Last wheel of a small spur gear train in a ball launcher; it turns a feed disc in one place and a crank in another.
- Driven by a pinion of 12 teeth, module 0.5, 20 degrees, profile shift +0.3, 5.5 long, on an axis 16 away. The ratio must be 52:12.
- Datum: the gear's lower face, z = 0, level with the pinion's lower end. The next wheel passes over it at z = 5.5.
- Above, it turns on a fixed 2 mm steel pin that comes down to z = 0.2. Below, it runs in a bush from z = -0.2 to -8.3, bore 8.2 at the top.
- Its output end reaches z = -20.5 and enters a socket 12 deep, 7.9 across and 6.9 over its one flat, where a 2.9 thread-forming screw holds the driven part.
- At most 0.38 N m, with 35 N sideways at z = -28; 20 rpm.
- Quiet, greased once. 24,000 a year.

Gear and shaft are one piece, so no joint between them has to carry the torque. Acetal suits both: it slides on the steel pin, and its teeth are strong enough. The ratio asks for 52 teeth, with a shift of -0.3 to match the pinion on 16 mm centres.

At a pitch radius of 13 the teeth see 0.38/0.013 = 29 N. On a face of 4.8, with a form factor of 0.4, that is 29/(4.8 × 0.5 × 0.4) = 30 MPa, about half of what acetal bears. The 4.8 also stays clear of the wheel above.

The rod is 8 across and 20.5 long, slightly tapered for the mould, with a flat over its last 12. A screw pilot runs up its middle and the pin's bore comes down from the top, so the rod has no solid core that would shrink. A groove thins the gear's web to 2 for the same reason. The side load bends the rod with 35 × 20 = 700 N mm below the bush, about 19 MPa.

The model, in CadQuery:

```python
"""Output gear. The last wheel, with the flatted rod that takes the disc's clutch or the crank."""

from math import acos, cos, degrees, pi, radians, sin, tan
import cadquery as cq

DRAFT = 0.6  # degrees, on ribs, bosses and inner walls
WALL = 2  # thickness of the gear's web
PILOT = 2.3
MODULE = 0.5
WHEEL_TEETH = 52
SHIFT = 0.3
BACKLASH = 0.1
OUTPUT_W = 4.8
PIN_RUN = 2.15
PIN_WEB = 0.8
PIN_VENT = 1.5
ROD_D = 8
ROD_FLAT = 6.8
ROD_L = 20.5
ROD_FLAT_L = 12


def lean(height, angle=DRAFT):
    return abs(height) * tan(radians(angle))


def polar(r, angle):
    return r * cos(radians(angle)), r * sin(radians(angle))


def turned(*points):
    """Revolves a profile of (radius, z) about z."""
    return cq.Workplane("XZ").polyline(points).close().revolve(360, (0, 0, 0), (0, 1, 0))


def peg(d, z0, z1, draft=DRAFT):
    """A boss or cored hole, d across at z0 and narrowing toward z1."""
    return turned((0, z0), (d / 2, z0), (d / 2 - lean(z1 - z0, draft), z1), (0, z1))


def bore(d, z0, z1):
    """Pin holes and seats, without draft."""
    return cq.Workplane("XY", origin=(0, 0, z0)).circle(d / 2).extrude(z1 - z0)


def lead_in(d, z, way, size=0.4):
    """Chamfers the mouth of a hole at z; way is +1 where the hole runs upward."""
    return peg(d + 2 * size, z, z + way * (size + 0.1), draft=45)


def gear_section(teeth, shift, start=0.0):
    """Involute teeth, 20 degrees; the first stands start pitches from +x."""
    pitch = MODULE * teeth / 2
    base, tip, root = pitch * cos(radians(20)), pitch + MODULE * (1 + shift), pitch - MODULE * (1.25 - shift)
    thick = MODULE * (pi / 2 + 2 * shift * tan(radians(20))) - BACKLASH / 2
    middle = (root + tip) / 2

    def involute(r):
        return tan(acos(base / r)) - acos(base / r)

    def half(r):
        return degrees(thick / 2 / pitch + involute(pitch) - involute(r))

    def spot(r, side, at):
        return polar(r, at + side * half(r))

    section = cq.Workplane("XY").moveTo(*spot(root, -1, start * 360 / teeth))
    for k in range(teeth):
        at = (k + start) * 360 / teeth
        if k > 0:
            section = section.lineTo(*spot(root, -1, at))
        section = (
            section.threePointArc(spot(middle, -1, at), spot(tip, -1, at))
            .lineTo(*spot(tip, 1, at))
            .threePointArc(spot(middle, 1, at), spot(root, 1, at))
        )
    return section.close()


# The rod, with its flat toward +x
shoulder = ROD_FLAT_L - ROD_L
end_d = ROD_D - 2 * lean(shoulder) - 0.02
end_lean = lean(ROD_FLAT_L)
flat = ROD_FLAT - 0.02 - end_d / 2

rod = turned(
    (0, 0),
    (ROD_D / 2, 0),
    (ROD_D / 2 - lean(shoulder), shoulder),
    (end_d / 2, shoulder),
    (end_d / 2 - end_lean, -ROD_L),
    (0, -ROD_L),
)
flat_cut = (
    cq.Workplane("XZ")
    .polyline([(flat, shoulder), (ROD_D, shoulder), (ROD_D, -ROD_L), (flat - end_lean, -ROD_L)])
    .close()
    .extrude(ROD_D, both=True)
)
rod = rod.cut(flat_cut).faces("<Z").edges().chamfer(0.4)

gear = (
    rod.union(gear_section(WHEEL_TEETH, -SHIFT, 0.5).extrude(OUTPUT_W))
    .cut(turned((6.2, 0), (10.6, 0), (10.3, OUTPUT_W - WALL), (6.5, OUTPUT_W - WALL)))  # cored web
    .cut(bore(PIN_RUN, 0, OUTPUT_W))
    .cut(peg(PILOT + 0.1, -ROD_L, -PIN_WEB))
    .cut(lead_in(PILOT, -ROD_L, 1))
    .cut(bore(PIN_VENT, -PIN_WEB, 0))
    .cut(lead_in(PIN_RUN, OUTPUT_W, -1, 0.3))
)

result = gear
```
